Each drive wheel of a 180 kg robot swings on a rocker, and this part carries the rocker's pivot under the 6 mm steel floor plate. The pivot is a shoulder screw, 16 mm across with an M12 thread 18 mm long; it lies level, 28 mm below the floor's underside, and its shoulder seats against the part's outer face. Above the floor stands a wall whose near side is 16 mm inboard of that face, and a steel carrier begins 23 mm ahead of the pivot. In the worst case the wheel pushes with 333 N fore and aft, and with half the robot on it tilts the pivot with 33 N m, which pulls the inboard side off the floor. Twenty are needed a year.

A plain block does this, sawn 36 mm long from 25 × 45 flat bar, milled to 22 × 42, which is no stock size, then drilled and tapped in a jig. Half its length is 18 mm, which leaves 5 mm to the carrier.

C45 steel takes the pivot's thread directly. The M12 hole goes right through the 22 mm, so all 18 mm of the screw's thread engage.

Two M6 screws come down through the floor, 11 mm to each side of the pivot. They sit 8 mm in from the outer face, not in the middle of the block: there, heads of 10 mm would touch the wall, and here they clear it by 3 mm. The price is a short lever, since the block tilts about its outer edge. Each screw then pulls with 33 / 0.008 / 2 = 2.1 kN, which an M6 of class 8.8 bears easily. The block is tumbled and oiled.

The part in build123d (millimetres):

```python
"""Pivot block."""

from collections import namedtuple
from functools import cache
from build123d import *

PITCH = {2: 0.4, 3: 0.5, 4: 0.7, 5: 0.8, 6: 1.0, 8: 1.25, 12: 1.75, 16: 1.5, 20: 1.5}
TAP_DRILL = {2: 1.6, 3: 2.5, 4: 3.3, 5: 4.2, 6: 5.0, 8: 6.8, 12: 10.2, 16: 14.5}
DOWN = (0, 0, -1)
FLOOR_Z = 100
ROCKER_PIVOT = (85, 72)
PIVOT_BLOCK = (36, 22, 42)
BLOCK_SCREWS = (11, 3)
PIVOT_THREAD = (12, 18)
Bore = namedtuple("Bore", "at along d depth tap thread sink ream", defaults=(0, 0, 0, 0))


def tapped(at, along, m, thread, through=False):
    """A tapped hole; a through thread is two pitches longer than the wall."""
    thread += 2 * PITCH[m] * through
    return Bore(tuple(at), tuple(along), TAP_DRILL[m], thread + 2 * PITCH[m], m, thread)


def both(v):
    return (-v, v)


def facing(at, way):
    """The place at a point whose z axis looks that way."""
    return Plane(origin=tuple(at), z_dir=tuple(way)).location


def chamfered(corners):
    """The corners of an outline; one with a third number is chamfered by that much."""
    points = []
    for k, corner in enumerate(corners):
        here = Vector(corner[:2])
        sides = (corners[k - 1], corners[(k + 1) % len(corners)]) if len(corner) > 2 else ()
        points += [here + (Vector(side[:2]) - here).normalized() * corner[2] for side in sides] or [here]
    return [(p.X, p.Y) for p in points]


def outline(corners, plane=Plane.XZ, radius=0):
    with BuildSketch(plane) as sketch:
        Polygon(*chamfered(corners), align=None)
        if radius:
            fillet(sketch.vertices(), radius)
    return sketch.sketch


@cache
def cutter(d, depth, tap, thread, sink, ream):
    """What drill, tap, reamer and countersink take out, along +z from the face."""
    mouth = (tap or ream or d) / 2
    side = [(sink / 2 + 0.3, -0.3), (mouth, sink / 2 - mouth)] if sink else [(mouth, -0.3)]
    if tap or ream:
        side += [(mouth, thread), (d / 2, thread)]
    with BuildPart() as tool:
        revolve(outline([(0, -0.3), *side, (d / 2, depth), (0, depth + 0.3 * d)]), Axis.Z)
    return tool.part


def drill(holes):
    """Cuts the holes into the piece that is being built."""
    add([facing(h.at, h.along) * cutter(*h[2:]) for h in holes], mode=Mode.SUBTRACT)


def block(x0, x1, y0, y1, z0, z1, mode=Mode.ADD):
    with Locations((x0, y0, z0)):
        Box(x1 - x0, y1 - y0, z1 - z0, align=Align.MIN, mode=mode)


def pivot_block_holes():
    """The block hangs from z = 0, with its pivot along y."""
    drop = FLOOR_Z - ROCKER_PIVOT[1]
    return [tapped((dx, BLOCK_SCREWS[1], 0), DOWN, 6, 12) for dx in both(BLOCK_SCREWS[0])] + [tapped((0, PIVOT_BLOCK[1] / 2, -drop), (0, -1, 0), PIVOT_THREAD[0], PIVOT_BLOCK[1], through=True)]


drilled = True

w, d, h = PIVOT_BLOCK
with BuildPart() as pivot:
    block(-w / 2, w / 2, -d / 2, d / 2, -h, 0)
    if drilled:
        drill(pivot_block_holes())

result = pivot.part
```
